A hardened gear pin stands in a moulded plastic deck, and something has to hold its foot there. Heights start at the floor of the recess in the deck.

- Pin: Ø2.0, ground, pushed in from above after a gear is already in place. It must stay put without glue and stand upright.
- Deck: glass-filled PBT. A round boss, Ø6.0, surrounds the recess and ends at 1.45; at least 0.9 mm of its wall must remain. The recess is made to suit this part.
- A steel pinion turns on the pin, its lower face at 1.65. It should run on metal, not on the boss.
- About 100 N sideways from the pin at stall, in either direction; 85 °C motor nearby.
- Yearly need: 30,000, one per servo.

Pressed straight into plastic, a 2 mm pin would bear on 2.0 x 1.45 mm and load it with 34 MPa, next to a warm motor. A bush of 4.0 mm halves that to 17 MPa and leaves 1.0 mm of wall in the boss.

Brass is easy to turn from bar and gives the pinion a face to run on. The bush is 1.6 mm long, so it stands 0.15 mm proud of the boss and ends 0.05 mm under the pinion.

Its bore is 1.99 mm, which grips the ground pin by 0.01 mm. The outside enters a recess 0.03 mm smaller than itself. A smooth press fit slackens in warm plastic, so the outside has a straight knurl, 4.0 mm over its crests, with 16 grooves 0.1 mm deep. The grooves take a quarter of the surface, so the crests load the deck with 17 / 0.75 = 23 MPa, still a third less than the bare pin would. The bore has a 0.3 mm chamfer at both ends, because the pin comes in through a gear and has to find the hole, and the outer edges are broken by 0.15 mm. Both ends are alike, so the bush can't be fitted upside down.

The model, in CadQuery:

```python
"""Deck bush."""

import cadquery as cq

LEAD_IN = 0.3  # chamfer at both ends of the bore
EDGE = 0.15
KNURL_GROOVES, KNURL_DEPTH = 16, 0.1  # a straight knurl keys the bush into the deck; its grooves run out in the edge chamfers
BUSH_L = 1.6
CENTRE_PIN_D = 2.0  # at stall its gears load it with 250 N and bend it with 600 MPa; about 100 N of that reaches this bush
PIN_PRESS = 0.01
DECK_BUSH_BORE, DECK_BUSH_D = CENTRE_PIN_D - PIN_PRESS, 4.0


def bore_section(d, length):
    """The inner side of a half section, from the top down: a bore with a lead-in at each end."""
    return [(d / 2 + LEAD_IN, length), (d / 2, length - LEAD_IN), (d / 2, LEAD_IN), (d / 2 + LEAD_IN, 0)]


r = DECK_BUSH_D / 2
# squares set on their corners cut grooves of 90 degrees
grooves = (
    cq.Workplane("XY")
    .polarArray(r, 180 / KNURL_GROOVES, 360, KNURL_GROOVES)
    .polygon(4, 2 * KNURL_DEPTH)
    .extrude(BUSH_L)
)

result = (
    cq.Workplane("XZ")
    .polyline([(r - EDGE, 0), (r, EDGE), (r, BUSH_L - EDGE), (r - EDGE, BUSH_L), *bore_section(DECK_BUSH_BORE, BUSH_L)])
    .close()
    .revolve(360, (0, 0, 0), (0, 1, 0))
    .cut(grooves)
)
```
